This is the rod that joins an air piston to the cross pin of a gripper's linkage. Take the cross pin's axis as datum, with distances measured toward the piston.

The pin is 7.97 mm and lies square to the rod, between two links whose inner faces are 10.8 mm apart. Two fixed rollers leave 12 mm free above and below the rod's axis. The piston's front face is at 55.1 mm. It has a 10 mm recess, 5 mm deep, and an M5 countersunk screw comes through it from behind. The rod runs in a 10 mm bronze bush, a polyurethane seal and a wiper, and is fitted through them from the linkage side. With the piston fully back, a wall begins at 8.6 mm and the wiper's lip at 9.6 mm. Stroke is 21.5 mm. The rod pulls up to 865 N and pushes up to 912 N, with oil and scale on the linkage side. Yearly need: 800.

Load is no problem here; wear of the sliding surface is. I turn the rod from 42CrMo4, induction harden and grind the shank, and chrome it to a 10 mm running fit. The hard surface has to survive scale that gets to the wiper.

The head is 15 mm in diameter with two flats 10.4 mm apart, which leaves 0.2 mm to each link. Beside the pin's hole about 59 mm² remains, so 865 N gives 15 MPa. The head ends 7 mm behind the pin, clear of the wall at 8.6 mm. A rounded undercut at its shoulder gives the grinding wheel room, and the full diameter starts at 9.0 mm, just before the wiper's lip.

The shank ends at 60.1 mm, at the bottom of the piston's recess, with an M5 thread 11.5 mm deep. A slim chamfer there, 0.5 mm across and 1.4 along, eases it through the seal.

The part in OpenSCAD (millimetres):

```openscad
// Rod. About z, with the cross pin's hole along y at the origin.

$fn = 96;

TAIL_X = 1;
OVER_CENTRE = 0.4;  // the links lock 1.1 degrees past upright
STROKE = 21.5;
PIN_D = 8;
CROSS_X = TAIL_X + OVER_CENTRE;
CORE_W = 10.4;
EYE_LEAD = 0.3;
ROD_RELIEF = [9.4, 1.5];
RELIEF_R = 0.8;
RUN_OUT = 30;
BORE_FRONT = 33;
ROD_D = 10;
ROD_LEAD = [0.5, 1.4];
ROD_GROUND = ROD_D - 0.05;  // 0.015 of hard chrome on the radius brings it to f7
BUMPER_T = 2;
PISTON_X = BORE_FRONT + BUMPER_T + STROKE;
ROD_SEAT = 5;
HEAD_D = 15;
HEAD_L = 14;
HEAD_NOSE = 1;
ROD_L = PISTON_X + ROD_SEAT - CROSS_X;  // from the cross pin to the piston
PITCH = 0.8;  // M5
DRILL_POINT = 140;
ROD_TAP = [11.5, 13];
BOTH = [1, -1];
eps = 0.01;

// What a drill takes out below z = 0, with its point and a 90 degree mouth of that diameter.
module drilled(d, depth, mouth = 0, point = DRILL_POINT) {
    rim = mouth > 0
        ? [[d / 2, (d - mouth) / 2], [mouth / 2, 0], [mouth / 2, eps]]
        : [[d / 2, eps]];
    rotate_extrude()
        polygon(concat(
            [[0, eps], [0, -depth - d / 2 / tan(point / 2)], [d / 2, -depth]],
            rim));
}

// A flat-bottomed bore with its lead-in.
module seat(d, depth, lead) {
    drilled(d, depth, d + 2 * lead, 180);
}

// A blind metric thread in its tap drill's hole.
module tapped(d, depths) {
    drilled(d - PITCH, depths[1]);
    seat(d, depths[0], 0.2);
}

// How far from its shoulder an undercut has run out to the diameter d.
function relief_end(d, relief) = relief[1] + (d - relief[0]) / 2 / tan(RUN_OUT);

// A shank about z, with a rounded undercut at its shoulder and a chamfer (across, along) at its end.
module relieved_shank(d, relief, shoulder, end, point) {
    root = relief[0] / 2;
    rotate_extrude()
        polygon(concat(
            [[0, shoulder - eps], [root + RELIEF_R, shoulder - eps]],
            [for (i = [0 : 24]) let (a = 270 - i * 90 / 24)
                [root + RELIEF_R * (1 + cos(a)), shoulder + RELIEF_R * (1 + sin(a))]],
            [[root, shoulder + relief[1]],
             [d / 2, shoulder + relief_end(d, relief)],
             [d / 2, end - point[1]],
             [d / 2 - point[0], end],
             [0, end]]));
}

module head() {
    translate([0, 0, -HEAD_L / 2])
        hull() {
            cylinder(d = HEAD_D - 2 * HEAD_NOSE, h = HEAD_L);
            translate([0, 0, HEAD_NOSE])
                cylinder(d = HEAD_D, h = HEAD_L - HEAD_NOSE);
        }
}

difference() {
    union() {
        head();
        relieved_shank(ROD_GROUND, ROD_RELIEF, HEAD_L / 2, ROD_L, ROD_LEAD);
    }
    for (s = BOTH) {
        translate([0, s * (CORE_W + HEAD_D) / 2, 0])
            cube([HEAD_D + 2 * eps, HEAD_D, 2 * HEAD_L], center = true);
        translate([0, s * CORE_W / 2, 0])
            rotate([-s * 90, 0, 0])
                seat(PIN_D, CORE_W, EYE_LEAD);
    }
    translate([0, 0, ROD_L])
        tapped(5, ROD_TAP);
}
```
